Under an unmanned helicopter's nose, a drum with cameras tilts inside a fork that pans. Design the fork.

Datum: the drum's centre; x ahead, y left, z up.
- Drum: a 92 mm sphere cut flat at y ±26, tilting about y.
- Pan drive above: flange 22 mm in diameter, face at z = 83, three M3 threads on a 7.5 mm radius, one on x.
- Tilt drive on the right: the same flange and threads, face at y = -26.5. Its hollow shaft takes the camera leads.
- Left pivot: a 6 mm steel pin on y, reaching y = 45.
- The leads must pass inside, from pan axis to tilt axis.
- The helicopter's belly is at z = 77, with a 42 mm hole for the neck. The fork swings slightly on rubber.
- Load: 23 N in a hard landing.
- Outdoors; 20 a year.

The fork has to be a housing, a cable duct and the support of both tilt pivots at once. Printed in PA12, it can be hollow and still one piece.

Its cheeks continue the drum's sphere. They stand 0.5 mm off the drum's flat sides, and the crown clears its round by 0.7 mm. Most walls are 2 mm. At the tilt axis each cheek has a solid pad 24 mm across, which gives the pivot pin about 18 mm of grip.

On the right, the screw heads sit in wells 12 mm outside the drive's face, so M3 x 16 screws reach it through the pad. The leads come down through the hollow neck. The cheek is a dish, open toward the drum, and loose leads in it would rub on the drum as it tilts. So an upright duct takes them from z = 60 in the crown down through the pad to the tilt shaft. Its bore is 3.6 mm and its wall 1.2 mm, and it stands 0.6 mm off the drum's flat side.

The crown is open toward the drum too, but there the leads stay high. From the neck's hole to the duct's mouth is 35 mm, and by way of the drum it is 60 mm, so they would need about 25 mm of slack to touch it. Before the drum goes in, they are drawn through the duct with a wire, pulled straight and held at its mouth with a dab of silicone. The wiring's designer is asked to route them down the duct's axis, at x = 1 and y = -29.6. After printing, the duct is cleared of powder with air and a flexible wire.

The shoulder ends at z = 74, 3 mm under the belly. The neck above it is 34 mm across, 4 mm clear in the hole all round, which leaves room for movement on the rubber. Its 4 mm top takes the pan screws.

The part in CadQuery (millimetres):

```python
"""Pan yoke."""

import math
import cadquery as cq

CLEAR = {2: 2.4, 2.5: 2.9, 3: 3.4, 4: 4.5, 5: 5.5}  # clearance holes for metric screws
GLUE = 0.1  # room for adhesive, on the pin's diameter
SIDES = (1, -1)  # left, right
BALL_Z = 133
BALL_R = 46


def polar(r, degrees):
    return r * math.cos(math.radians(degrees)), r * math.sin(math.radians(degrees))


def half_section(points):
    """(radius, z) round a turned piece, revolved about z."""
    return cq.Workplane("XZ").polyline(points).close().revolve(360, (0, 0, 0), (0, 1, 0))


ISOLATOR = 15
OUTPUT_BOLTS = [polar(7.5, a) for a in range(0, 360, 120)]
OUTPUT_FACE = 5.5
LOWER_TRAY = (372, 236.5)
DRUM_HALF = 26
PAN_FACE = LOWER_TRAY[1] - ISOLATOR - OUTPUT_FACE - BALL_Z
CHEEK = DRUM_HALF + 0.5
LEAD_DUCT, DUCT_TOP = (1, -CHEEK - 3.1, 0), 60  # upright in the right cheek, it keeps the leads off the drum: its foot, and the height of its mouth
DUCT_D, DUCT_BORE = 6, 3.6


def ball(r):
    return cq.Workplane("XZ").sphere(r)


def make_pan_yoke():
    outer = half_section([(0, 25), (33, 25), (34, 70), (30, 74), (17, 74), (17, PAN_FACE), (0, PAN_FACE)])
    inner = half_section([(0, 25), (31, 25), (32, 69), (29, 72), (14, 72), (14, PAN_FACE - 4), (0, PAN_FACE - 4)])
    yoke = ball(BALL_R).union(outer).cut(inner).cut(ball(BALL_R - 2))

    for side in SIDES:
        boss = cq.Workplane("XZ", origin=(0, CHEEK * side, 0)).circle(24 / 2).extrude(-20 * side)
        yoke = yoke.union(ball(BALL_R - 1).intersect(boss))
    duct = cq.Workplane("XY", origin=LEAD_DUCT)
    yoke = yoke.union(duct.circle(DUCT_D / 2).extrude(DUCT_TOP))
    yoke = yoke.cut(ball(BALL_R + 0.7).intersect(cq.Workplane("XY").box(120, 2 * CHEEK, 120)))

    right = cq.Workplane("XZ", origin=(0, -CHEEK, 0))
    return (
        yoke
        .cut(cq.Workplane("XZ").circle((6 + GLUE) / 2).extrude(-50))
        .cut(cq.Workplane("XY").circle(8 / 2).extrude(90))
        .cut(right.circle(6 / 2).extrude(8))
        .cut(cq.Workplane("XY", origin=LEAD_DUCT).circle(DUCT_BORE / 2).extrude(DUCT_TOP + 1))
        .cut(cq.Workplane("XY", origin=(0, 0, 70)).pushPoints(OUTPUT_BOLTS).circle(CLEAR[3] / 2).extrude(20))
        .cut(cq.Workplane("XZ", origin=(0, -CHEEK, 0)).pushPoints(OUTPUT_BOLTS).circle(CLEAR[3] / 2).extrude(20))
        .cut(cq.Workplane("XZ", origin=(0, -CHEEK - 12, 0)).pushPoints(OUTPUT_BOLTS).circle(6 / 2).extrude(20))
    )


result = make_pan_yoke()
```
